On a benchtop plasma cleaner, a removable cover forms the sloping fascia and the top. To its right a fixed strip must close the cabinet between cover and side wall. Design that strip.

Datum: cabinet middle (x), front (y), underside (h); mm.

- Outer surface: from the front at y 0, h 320 it leans back 30° from upright to h 490, then runs level to y 460, in line with the cover.
- Side wall: outside at x 262, with upright corners of R30 at front and rear. Its top edge follows the strip's underside, also round the corners. The strip is joined to it for good, flush and without a visible seam.
- Cover: edge at x 228.5, with its own edge turned down. A seam of 1.5 must remain for it to lift out.
- Rear wall's return: inside face at y 458.5.
- No machine load; hands touch it daily.
- Room at 5 to 40 °C.
- 200 pieces a year.

Slope and top could be two strips, but then a weld would cross the visible ridge. I fold both from one blank of 1.5 mm DC01, 32 mm wide when finished.

The inner edge is turned down 20 mm at x 230. It lines the 1.5 mm seam beside the cover, so no raw edge shows there except at the ridge, and it stiffens the side of the strip that isn't welded. This flange is in two lengths, mitred at the ridge. The ridge bends by 60°, and each flange needs 20 x tan 30° = 11.5 mm of room at its lower edge, or the two would collide. They also stop 2.5 mm short of the ridge itself, which leaves an open notch there, 3 mm wide and about 5 mm long. The flanges are folded first, then the ridge.

The front corner is an ellipse with half axes of 30 and 60 mm, because that is how a plane leaning 30° cuts an upright R30 corner. At the rear, where the strip is level, it is a plain R30.

The weld to the side wall is ground flush, so that no seam shows. The outer edges and those of the notch are broken, and powder coating follows welding.

CAD program (CadQuery, mm):

```python
"""Right cheek cap. Its origin lies at x 230, y 0, h 320 of the cabinet; z points up."""

from math import cos, radians, sin, tan
import cadquery as cq

CAB_D = 460
CAB_H = 490
CORNER_R = 30
CHEEK_W = 32
SKIN_T = 1.5
FLANGE_LEG = 20
KNEE_H, LEAN = 320, 30  # the fascia leans back from the knee
RISE = CAB_H - KNEE_H
SETBACK, FASCIA_L = RISE * tan(radians(LEAN)), RISE / cos(radians(LEAN))
RIDGE_GAP = 2.5  # side flanges stop short of the ridge
UP_Y, UP_Z = sin(radians(LEAN)), cos(radians(LEAN))  # direction up the slope
SLOPE = cq.Plane(origin=(0, 0, 0), xDir=(1, 0, 0), normal=(0, -UP_Z, UP_Y))


def on_slope(s, deep=0):
    """The (y, z) of a point s down the slope from the ridge and deep below its face."""
    up = FASCIA_L - s
    return up * UP_Y + deep * UP_Z, up * UP_Z - deep * UP_Y


def flange(plane, length):
    """A bent side flange, its outer corner along the plane's normal."""
    root = 2 * SKIN_T
    return (
        cq.Workplane(plane)
        .moveTo(4, 0)
        .lineTo(root, 0)
        .tangentArcPoint((0, -root), relative=False)
        .lineTo(0, -FLANGE_LEG)
        .lineTo(SKIN_T, -FLANGE_LEG)
        .lineTo(SKIN_T, -root)
        .tangentArcPoint((root, -SKIN_T), relative=False)
        .lineTo(4, -SKIN_T)
        .close()
        .extrude(length)
    )


def side_flanges(start, end):
    """The two flanges along one side of fascia and top, mitred at the ridge; from start up the slope to the depth end."""
    down_slope = cq.Plane(
        origin=(0, *on_slope(RIDGE_GAP)), xDir=(1, 0, 0), normal=(0, -UP_Y, -UP_Z)
    )
    to_front = cq.Plane(origin=(0, end, RISE), xDir=(1, 0, 0), normal=(0, -1, 0))
    root, back = 2 * SKIN_T, RIDGE_GAP + FLANGE_LEG * tan(radians(45 - LEAN / 2))
    mitre = [
        on_slope(RIDGE_GAP, root),
        on_slope(back, root + FLANGE_LEG),
        (SETBACK + back, RISE - 2 * FLANGE_LEG),
        (SETBACK + back, RISE - root - FLANGE_LEG),
        (SETBACK + RIDGE_GAP, RISE - root),
        (SETBACK, RISE),
    ]
    return (
        flange(down_slope, FASCIA_L - RIDGE_GAP - start)
        .union(flange(to_front, end - SETBACK - RIDGE_GAP))
        .cut(cq.Workplane("YZ").polyline(mitre).close().extrude(2 * SKIN_T, both=True))
    )


def make_right_cheek_cap():
    root, round_x = 2 * SKIN_T, CHEEK_W - CORNER_R
    nose = CORNER_R / sin(radians(LEAN))
    mid_x = (root + CHEEK_W) / 2
    inner_y = SETBACK + SKIN_T * tan(radians(45 - LEAN / 2))

    # fascia and top, bent at the ridge
    skin = (
        cq.Workplane("YZ", origin=(root, 0, 0))
        .polyline([
            (CAB_D, RISE),
            (SETBACK, RISE),
            (0, 0),
            (SKIN_T * UP_Z, -SKIN_T * UP_Y),
            (inner_y, RISE - SKIN_T),
            (CAB_D, RISE - SKIN_T),
        ])
        .close()
        .extrude(CHEEK_W - root)
        .edges(cq.selectors.NearestToPointSelector((mid_x, SETBACK, RISE)))
        .fillet(2 * SKIN_T)
        .edges(cq.selectors.NearestToPointSelector((mid_x, inner_y, RISE - SKIN_T)))
        .fillet(SKIN_T)
    )

    # rounded outer corners at the nose and the back
    nose_corner = (
        cq.Workplane(SLOPE)
        .moveTo(round_x, -1)
        .rect(CHEEK_W, nose + 1, centered=False)
        .extrude(-SKIN_T)
        .cut(
            cq.Workplane(SLOPE)
            .moveTo(round_x, nose)
            .ellipse(CORNER_R, nose)
            .extrude(-SKIN_T)
        )
    )
    top = cq.Workplane("XY", origin=(round_x, CAB_D - CORNER_R, RISE))
    back_corner = (
        top.rect(CHEEK_W, CHEEK_W, centered=False)
        .extrude(-SKIN_T)
        .cut(top.circle(CORNER_R).extrude(-SKIN_T))
    )

    return (
        skin.cut(nose_corner)
        .cut(back_corner)
        .union(side_flanges(0.1, CAB_D - SKIN_T - 0.1))
    )


result = make_right_cheek_cap()
```
